- Holds the ankle servo on a robot's left foot, and the rear end of the ankle's axis.
- Datum: the foot plate's top face, z = 0, under the hip axis; x outboard, y to the rear.
- The ankle axis runs along y at x = 0, z = 7.4.
- Servo on its broad side, shaft forward: case x −5.75 to 16.75, y −11.3 to 13.4, 12 high. Rear faces of its ears at y = −5.2, ear holes at x = −8.5 and 19.5 on the axis height.
- Foot plate: 2.2 holes at (12, −13.5), (20, 9.5) and (−9, 9.5), screws from below.
- Rear pivot: a snap-in bush 4.2 across, round a pin that comes from the leg's arm. That arm's inner face is at y = 21.3.
- The foot rolls 90° either way. Above the ankle axis the hip's horn lies at 25.2, y −15.7 to 15.7, with a screw head at 23.9 in its middle.
- Load: 12.5 N at each end of the axis, the front one at y = −21; 0.18 N·m of roll.
- 3,000 a year.

Three uprights on one base can be cut and folded from a single sheet, so I use 5052-H32, 1.21 thick, on the laser and the press brake.

Two tabs, 6 wide, stand behind the servo's ears with 23 between them for the 22.5 case. They are tapped M2, three turns in the sheet, so the servo screws on from the front without nuts. The base stays 0.2 below the case; the ears alone then set the axis height. Roll torque puts 0.18 / 0.028 = 6.4 N on each ear screw.

The rear upright is 24 wide and has a 4.2 hole for the bush. It stands 1.2 ahead of the leg's arm. Its 12.5 N runs down in the plane of the sheet. The front 12.5 N acts 16 ahead of the tabs, so a tongue of the base runs forward under the case, which rests on it once the ears give by 0.2.

The base is tapped at the three foot screws. When the foot rolls, the tabs' rounded outer corners swing on a radius of 23.5, which clears the horn and its screw. Reliefs 1.3 wide keep the bends from tearing the base.

The model, in FreeCAD:

```python
"""Left cradle."""

import FreeCAD as App
import Part
from FreeCAD import Vector

SHEET, BEND_R = 1.21, 1.21  # aluminium 5052
BEND_OUT = BEND_R + SHEET
RELIEF = 1.3  # width of a bend relief
RELIEF_PAST = 0.7
M2 = 2
SERVO_L = 22.5
SERVO_W = 12
SERVO_MID = 5.5  # from the shaft to the middle of the case
EAR_PITCH = 28
EAR_DROP = 3.8
EAR_T = 2.3
EAR_HOLES = (SERVO_MID - EAR_PITCH / 2, SERVO_MID + EAR_PITCH / 2)
SPLINE_TOP = 8.2
HORN_T = 1.8
HORN_FACE = SPLINE_TOP + HORN_T
SERVO_AIR = 0.2  # under the ankle servo, so that its ears alone place it
ANKLE_Z = 2 * SHEET + SERVO_AIR + SERVO_W / 2
LEG_HALF = 22.5
ANKLE_CASE_Y = -LEG_HALF + SHEET + HORN_FACE
PIVOT_GAP = 1.2
BUSH_D = 4.2
FOOT_SCREWS = [(12, -13.5), (SERVO_MID + 14.5, 9.5), (SERVO_MID - 14.5, 9.5)]
CRADLE_W, CRADLE_FRONT, CRADLE_TOP, CRADLE_R = 35, -16.5, 15.2, 2
CRADLE_GAP = SERVO_L + 0.5
EAR_TAB_W = (CRADLE_W - CRADLE_GAP) / 2
EAR_TAB_Y = ANKLE_CASE_Y + EAR_DROP + EAR_T
UPRIGHT_W = CRADLE_W - 2 * SERVO_MID
UPRIGHT_Y = LEG_HALF - SHEET - PIVOT_GAP


def bend(x, y, width, toward):
    """A right-angle bend up from the base's edge at y, to the side that toward points to."""
    section = Part.Face(Part.makePolygon([
        Vector(x, y, 0),
        Vector(x + width, y, 0),
        Vector(x + width, y, SHEET),
        Vector(x, y, SHEET),
        Vector(x, y, 0),
    ]))
    return section.revolve(Vector(x, y, BEND_OUT), Vector(toward, 0, 0), 90)


def flange(x, y, width):
    """An upright plate above a bend, with its top corners rounded."""
    plate = Part.makeBox(width, SHEET, height - BEND_OUT, Vector(x, y, BEND_OUT))
    corners = [e for e in plate.Edges
               if e.BoundBox.YLength > SHEET / 2 and abs(e.CenterOfMass.z - height) < 0.01]
    return plate.makeFillet(CRADLE_R, corners)


def round_end(plate, y, radius):
    """Round the upright edges of the base that lie at y."""
    corners = [e for e in plate.Edges
               if e.BoundBox.ZLength > SHEET / 2 and abs(e.CenterOfMass.y - y) < 0.01]
    return plate.makeFillet(radius, corners)


inner, outer = SERVO_MID - CRADLE_W / 2, SERVO_MID + CRADLE_W / 2
tongue = CRADLE_GAP / 2 - RELIEF
front, rear = EAR_TAB_Y + BEND_OUT, UPRIGHT_Y - BEND_OUT
height, axis_z = CRADLE_TOP - SHEET, ANKLE_Z - SHEET

# Base outline: three runs of straight edges, joined by the round ends of the reliefs
straight = RELIEF_PAST - RELIEF / 2
left, right = SERVO_MID - tongue, SERVO_MID + tongue
upright_end = inner + UPRIGHT_W
runs = [
    [(right + RELIEF, front + straight), (right + RELIEF, front), (outer, front),
     (outer, UPRIGHT_Y), (upright_end + RELIEF, UPRIGHT_Y), (upright_end + RELIEF, rear - straight)],
    [(upright_end, rear - straight), (upright_end, rear), (inner, rear),
     (inner, front), (left - RELIEF, front), (left - RELIEF, front + straight)],
    [(left, front + straight), (left, CRADLE_FRONT),
     (right, CRADLE_FRONT), (right, front + straight)],
]
reliefs = [
    (upright_end + RELIEF / 2, rear - RELIEF_PAST),
    (left - RELIEF / 2, front + RELIEF_PAST),
    (right + RELIEF / 2, front + RELIEF_PAST),
]
edges = []
for i, run in enumerate(runs):
    points = [Vector(x, y, 0) for x, y in run]
    following = runs[(i + 1) % len(runs)][0]
    for a, b in zip(points, points[1:]):
        edges.append(Part.LineSegment(a, b).toShape())
    edges.append(Part.Arc(points[-1], Vector(*reliefs[i], 0), Vector(*following, 0)).toShape())

base = Part.Face(Part.Wire(edges)).extrude(Vector(0, 0, SHEET))
base = round_end(base, CRADLE_FRONT, CRADLE_R)
base = round_end(base, UPRIGHT_Y, RELIEF / 2)

parts = []
holes = [Part.makeCylinder(M2 / 2, SHEET, Vector(x, y, 0)) for x, y in FOOT_SCREWS]

# Two tabs for the servo's ears
for x in (inner, outer - EAR_TAB_W):
    parts.append(bend(x, front, EAR_TAB_W, -1))
    parts.append(flange(x, EAR_TAB_Y, EAR_TAB_W))
for hole in EAR_HOLES:
    holes.append(Part.makeCylinder(M2 / 2, SHEET, Vector(hole, EAR_TAB_Y, axis_z), Vector(0, 1, 0)))

# Upright for the rear pivot
parts.append(bend(inner, rear, UPRIGHT_W, 1))
parts.append(flange(inner, UPRIGHT_Y - SHEET, UPRIGHT_W))
holes.append(Part.makeCylinder(BUSH_D / 2, SHEET, Vector(0, UPRIGHT_Y - SHEET, axis_z), Vector(0, 1, 0)))

cradle = base.multiFuse(parts).removeSplitter()
result = cradle.cut(holes)
Part.show(result)
```
